Suction bars on a carton gripper are hollow, and this part closes one open end. The bar's end is 135 × 50 mm with 3 mm corner radii. Inside is a chamber 129 × 38 mm, cut back at its corners by solid bosses. From the middle of the end, four M4 threads, 9 mm deep, lie at ±61.5 mm across and ±19 mm up. A rubber gasket between the two must be squeezed from 1.5 to 1.2 mm. The chamber runs at 0.7 bar below the air outside. Cartons and people's hands pass close by, so there must be no sharp metal and nothing that catches. It has to come off for cleaning. At two bars a gripper we use 1,200 a year.

Vacuum pulls this cap onto its gasket, so it only has to stay flat. Acetal does that without hard metal edges, and a plain plate can be laser cut, and its four holes then countersunk on a drill press, with no mould to pay for.

The outline repeats the bar's end, 135 × 50 mm with 3 mm corners, so no edge stands out. It is 8 mm thick. Across the chamber's 38 mm, 0.07 N/mm² bends it with about 1.2 MPa and bows it by less than 0.02 mm. The screws squeeze the gasket by 0.3 mm at the corners. Midway along the 123 mm between them the cap gives a little and the vacuum has to do the pressing, so tightness there is to be tested.

Four M4 countersunk screws finish flush with the face. At 16 mm long they pass the cap and the squeezed gasket, 9.2 mm together, and hold 6.8 mm in the bar. They don't reach the bottom of the 9 mm threads, so they clamp the cap and not themselves.

The model, in FreeCAD:

```python
"""End cap."""

import FreeCAD as App
import Part
from FreeCAD import Vector

CLEARANCE = {3: 3.4, 4: 4.5, 5: 5.5, 6: 6.6, 8: 9, 10: 11, 12: 13.5}
SUNK_HEAD = 2.24  # ISO 10642 head, in thread diameters
SUNK_BELOW = 0.5  # a countersunk head lies this far under a round face
BAR_WIDTH = 135
BAR_HEIGHT = 50
BAR_CORNER = 3
BAR_BOSS = 12  # corner bosses for the end caps' screws
END_CAP = 8
END_SCREWS = [(s * (BAR_WIDTH / 2 - BAR_BOSS / 2), t * (BAR_HEIGHT / 2 - BAR_BOSS / 2)) for s in (-1, 1) for t in (-1, 1)]


def turn(*corners):
    """Revolves a section of (diameter, z) corners about z."""
    points = [Vector(d / 2, 0, z) for d, z in corners]
    section = Part.Face(Part.makePolygon(points + points[:1]))
    return section.revolve(Vector(0, 0, 0), Vector(0, 0, 1), 360)


def countersink(shape, places, size, depth, below=SUNK_BELOW):
    mouth, hole = SUNK_HEAD * size + 2 * below + 2, CLEARANCE[size]
    tool = turn((0, 1), (mouth, 1), (hole, 1 - (mouth - hole) / 2), (hole, -depth), (0, -depth))
    return shape.cut([tool.translated(place) for place in places])


def make_end_cap():
    cap = Part.makeBox(BAR_WIDTH, BAR_HEIGHT, END_CAP, Vector(-BAR_WIDTH / 2, -BAR_HEIGHT / 2, 0))
    corners = [e for e in cap.Edges if abs(e.CenterOfMass.z - END_CAP / 2) < 1e-6]
    cap = cap.makeFillet(BAR_CORNER, corners)
    return countersink(cap, [Vector(*at, END_CAP) for at in END_SCREWS], 4, END_CAP, below=0)


result = make_end_cap()
Part.show(result)
```
